The moving member of a small air cylinder carries a 0.3 kg tool through 20 mm. A spring of only 7.7 N must lift it home, so it should weigh under 15 g. All positions run forward from the piston's back face, at home.

- Bore 16 mm, with 0.49 MPa behind the piston.
- Stock U-cup, 10 × 16 × 2.55, lips to the rear.
- Slit wear ring, 14 mm inside, 15.9 mm outside, 2 mm wide, ahead of the cup.
- Return spring, 13.2 mm inside and 15 mm outside, pressing on the piston at 8.5 mm. Its end must stay off the bore.
- Front cap: a hole 8 mm round and 6 mm across flats, from 45 to 60 mm. It guides the rod and keeps it from turning.
- Rubber bumper, 11.5 mm outside, 5.5 mm hole, 2 mm thick. It travels with the rod and meets the cap's face at 45 mm to end the stroke.
- The tool has an M4 stud. It must clear the cap by 2 mm at home, and be tightened without loading the cap.
- 2,000 a year.

Weight decides the material. At 4.5 cm³ the piece is 12 g in 6061-T6 and would be 35 g in steel. Piston, shoulder and rod are turned as one, so they share an axis and have no joint to work loose. Hard anodising protects the sliding faces.

The piston is 15.7 mm across, 0.1 mm a side below the wear ring, which therefore meets the bore first. The cup's groove is 10 mm across and 3 mm wide; the ring's is 14 mm and 2.15 mm.

The stop follows from the stroke: 45 − 20 − 2 = 23 mm. A 12.5 mm shoulder runs up to there and also centres the spring's end. The bumper sits ahead of it in a neck 5.8 mm across and 2.15 mm wide.

From there the rod is 7.9 mm round and 5.9 mm across flats, with corners rounded 0.3 mm so that no sharp edge runs in the guide. It ends at 63 mm, 3 mm clear of the cap. Drawn out a little against the spring, it takes a 6 mm spanner while the tool is tightened. The M4 thread is 8 mm deep.

The model, in build123d:

```python
"""Piston rod. Piston, stop shoulder, neck and rod in one piece. Z = 0 is the piston's back."""

import math
from build123d import *

STROKE = 20
LEAD_IN = 0.3
PLAY = 0.1  # off each shaft; anodising takes up to half of it
DRILL_POINT = 118
BARREL_L = 60.5
BORE = 16  # an ISO 6432 bore, honed to Ra 0.2 and hard anodised
SPIGOT_L = 7
REAR_L = 4.5
FRONT_L = 6.5
GUIDE_D = 8  # the double-D hole carries the rod on its arcs and flats, and keys it, all through the cap
GUIDE_FLATS = 6
BOSS_L = 1.5  # centres the spring; the bumper lands on its face
ROD_D = GUIDE_D - PLAY
ROD_FLATS = GUIDE_FLATS - PLAY  # for a 6 mm spanner; the rod turns 1.2 degrees each way as cut, and 0.6 once anodised
ROD_CORNER = 0.3  # so that no sharp anodised edge runs in the guide
ROD_OUT = 3
ROD_CHAMFER = 0.3
TOOL_THREAD = 4  # M4, for the suction pad's adapter
TOOL_PITCH = 0.7
TOOL_SINK_D = 4.4
TOOL_CORE = TOOL_THREAD - TOOL_PITCH
TOOL_THREAD_L = 8
TOOL_CORE_L = 11
PISTON_D = BORE - 3 * PLAY  # the wear ring keeps its lands off the bore
PISTON_L = 8.5
CUP_GROOVE_D = 10  # for a stock low-friction pneumatic U-cup 10 x 16 x 2.55
CUP_GROOVE_W = 3
CUP_GROOVE_Z = 1.5
RING_GROOVE_D = 14
RING_GROOVE_W = 2.15
RING_GROOVE_Z = 5.4
STOP_D = 12.5  # of the rod's shoulder and the front cap's boss, which hold the spring off the bore
STOP_CHAMFER = 0.4
NECK_D = 5.8  # holds the bumper; the rod's flats run out into it
NECK_W = 2.15
BUMPER_T = 2
BARREL_X = REAR_L
FRONT_X = BARREL_X + BARREL_L
PISTON_X = BARREL_X + SPIGOT_L
SEAT_X = FRONT_X - SPIGOT_L
TOOL_X = FRONT_X + FRONT_L + ROD_OUT
ROD_L = TOOL_X - PISTON_X
STOP_Z = SEAT_X - BOSS_L - STROKE - BUMPER_T - PISTON_X
FROM_BASE = (Align.CENTER, Align.CENTER, Align.MIN)


def point(d):
    """The length of a drill's point."""
    return d / 2 / math.tan(math.radians(DRILL_POINT / 2))


def half_section(outline):
    """The face to revolve about Z, from corners given as (diameter, z)."""
    with BuildSketch(Plane.XZ, mode=Mode.PRIVATE) as section:
        with BuildLine():
            Polyline(*[(d / 2, z) for d, z in outline], close=True)
        make_face()
    return Plane.XZ * section.sketch_local


def rim(part, d, z):
    """The circular edges of that diameter at that height."""
    circles = part.edges().filter_by(GeomType.CIRCLE)
    return [e for e in circles if abs(2 * e.radius - d) < 1e-4 and abs(e.arc_center.Z - z) < 1e-4]


tapped_hole = [
    (0, 0), (TOOL_SINK_D, 0), (TOOL_THREAD, (TOOL_SINK_D - TOOL_THREAD) / 2), (TOOL_THREAD, TOOL_THREAD_L),
    (TOOL_CORE, TOOL_THREAD_L), (TOOL_CORE, TOOL_CORE_L), (0, TOOL_CORE_L + point(TOOL_CORE)),
]
turned_end = [(ROD_D - 2 * ROD_CHAMFER, 0), (ROD_D + 2 * ROD_CHAMFER, 0), (ROD_D + 2 * ROD_CHAMFER, 2 * ROD_CHAMFER)]
with BuildPart() as rod:
    Cylinder(PISTON_D / 2, PISTON_L, align=FROM_BASE)
    Cylinder(STOP_D / 2, STOP_Z, align=FROM_BASE)
    Cylinder(NECK_D / 2, STOP_Z + NECK_W, align=FROM_BASE)
    chamfer(rim(rod, PISTON_D, 0) + rim(rod, PISTON_D, PISTON_L), LEAD_IN)
    chamfer(rim(rod, STOP_D, STOP_Z), STOP_CHAMFER)
    with BuildSketch(Plane.XY.offset(STOP_Z + NECK_W)) as section:
        Circle(ROD_D / 2)
        Rectangle(2 * ROD_D, ROD_FLATS, mode=Mode.INTERSECT)
        fillet([v for v in section.vertices() if abs(v.Y) > 1], ROD_CORNER)
    extrude(amount=ROD_L - STOP_Z - NECK_W)
    for d, z, w in ((CUP_GROOVE_D, CUP_GROOVE_Z, CUP_GROOVE_W), (RING_GROOVE_D, RING_GROOVE_Z, RING_GROOVE_W)):
        revolve(half_section([(d, z), (BORE, z), (BORE, z + w), (d, z + w)]), Axis.Z, mode=Mode.SUBTRACT)
    for outline in (turned_end, tapped_hole):
        revolve(half_section([(d, ROD_L - depth) for d, depth in outline]), Axis.Z, mode=Mode.SUBTRACT)

result = rod.part
```
